On the front of a box's body, this eye stands out through the slot of a hasp flap and takes a padlock with a 4 mm shackle, passed through sideways. The wall is 12 mm thick and has a 3.4 mm hole with a 90-degree countersink, 6 mm wide, outside, and an upright groove inside, 1.5 mm deep, 3.2 mm wide and 16.2 mm long, past which a tray slides. Inside, too, the hole has a 90-degree countersink, 7.5 mm wide at the wall's face and so 4.5 mm at the groove's floor, which makes room for bends in the wire. The flap's slot is 4.2 mm wide and 9.8 mm high, centred on the hole; the flap's front face lies 1.1 mm off the wall there, and it swings on an axis 22 mm higher and 2.7 mm out. Lifting the box by its lid pulls the eye upwards with 20 N, close to the wall; 2,000 are needed a year.

The shackle sets the ring. Its bore is 6.4 mm, centred 3.5 mm off the wall, so 5.6 mm remains in front of the flap for a 4 mm shackle. The wire is soft C260 brass, 2.8 x 1.2 mm with rounded edges. The ring is then 8.8 mm high, with 0.5 mm to spare at each end of the slot and 0.7 mm at each side.

It is bent as a split pin, so nothing but the eye shows. The flanks close at 45 degrees and seat in the countersink, which stops the eye from being driven too deep. The legs just fill the 3.4 mm hole. The tails, each with 4 mm of straight wire, are spread on the groove's floor and lie 0.3 mm below the surface, clear of the tray.

Taking the lever to the countersink's bottom, about 2.3 mm, 20 N gives 46 N mm. On two legs that is 46/1.34 = 34 MPa, low for soft brass.

CAD program (FreeCAD, mm):

```python
"""Staple."""

import FreeCAD as App
import Part
from FreeCAD import Vector
from math import cos, pi, radians, sin

WALL = 12
STAPLE_W, STAPLE_T, STAPLE_FLANK, STAPLE_OUT = 2.8, 1.2, 45, 3.5
STAPLE_BORE = 6.4  # takes the 4 mm shackle of a 25 mm padlock
WIRE_EDGE_R, LEG_GAP, CLINCH = 0.4, 0.1, 4
STAPLE = (STAPLE_W, STAPLE_T, STAPLE_BORE, STAPLE_FLANK, STAPLE_OUT)
GROOVE_DEPTH = 1.5


def split_pin_path(t, bore, angle, out):
    """On the wire's centre line: the radii of ring and bends, and the lengths of a flank and a leg."""
    ring, bend, a = (bore + t) / 2, 1.5 * t, radians(angle)
    flank = ((ring + bend) * cos(a) - bend - (t + LEG_GAP) / 2) / sin(a)
    leg = out + WALL - GROOVE_DEPTH - t - (ring + bend) * sin(a) - flank * cos(a)
    return ring, bend, flank, leg


def split_pin(w, t, bore, angle, out, spread=True):
    """A ring about x, whose flanks close at an angle onto two legs along y.

    The origin is the ring's centre; the wall's outer face lies at y = out.
    """
    ring, bend, flank, leg = split_pin_path(t, bore, angle, out)
    a = radians(angle)
    start = Vector(0, -ring, 0)
    ring_end = Vector(0, ring * sin(a), ring * cos(a))
    flank_end = ring_end + Vector(0, flank * cos(a), -flank * sin(a))
    leg_start = flank_end + Vector(0, bend * sin(a), -bend * (1 - cos(a)))
    bend_mid = leg_start + Vector(0, -bend * sin(a / 2), bend * (1 - cos(a / 2)))
    leg_end = leg_start + Vector(0, leg if spread else leg + bend * pi / 2 + CLINCH, 0)
    path = [
        Part.Arc(start, Vector(0, 0, ring), ring_end),
        Part.LineSegment(ring_end, flank_end),
        Part.Arc(flank_end, bend_mid, leg_start),
        Part.LineSegment(leg_start, leg_end),
    ]
    if spread:
        clinch_mid = leg_end + Vector(0, bend * sin(pi / 4), bend * (1 - cos(pi / 4)))
        clinch_start = leg_end + Vector(0, bend, bend)
        path += [
            Part.Arc(leg_end, clinch_mid, clinch_start),
            Part.LineSegment(clinch_start, clinch_start + Vector(0, 0, CLINCH)),
        ]
    spine = Part.Wire([curve.toShape() for curve in path])

    x, y = w / 2 - WIRE_EDGE_R, t / 2 - WIRE_EDGE_R
    corners = [Vector(-x, -y, 0), Vector(x, -y, 0), Vector(x, y, 0), Vector(-x, y, 0)]
    core = Part.Face(Part.makePolygon([start + c for c in corners + corners[:1]]))
    wire = core.makeOffset2D(WIRE_EDGE_R).Faces[0].OuterWire

    half = spine.makePipeShell([wire], True, False)
    return half.fuse(half.mirror(Vector(0, 0, 0), Vector(0, 0, 1))).removeSplitter()


result = split_pin(*STAPLE)
Part.show(result)
```
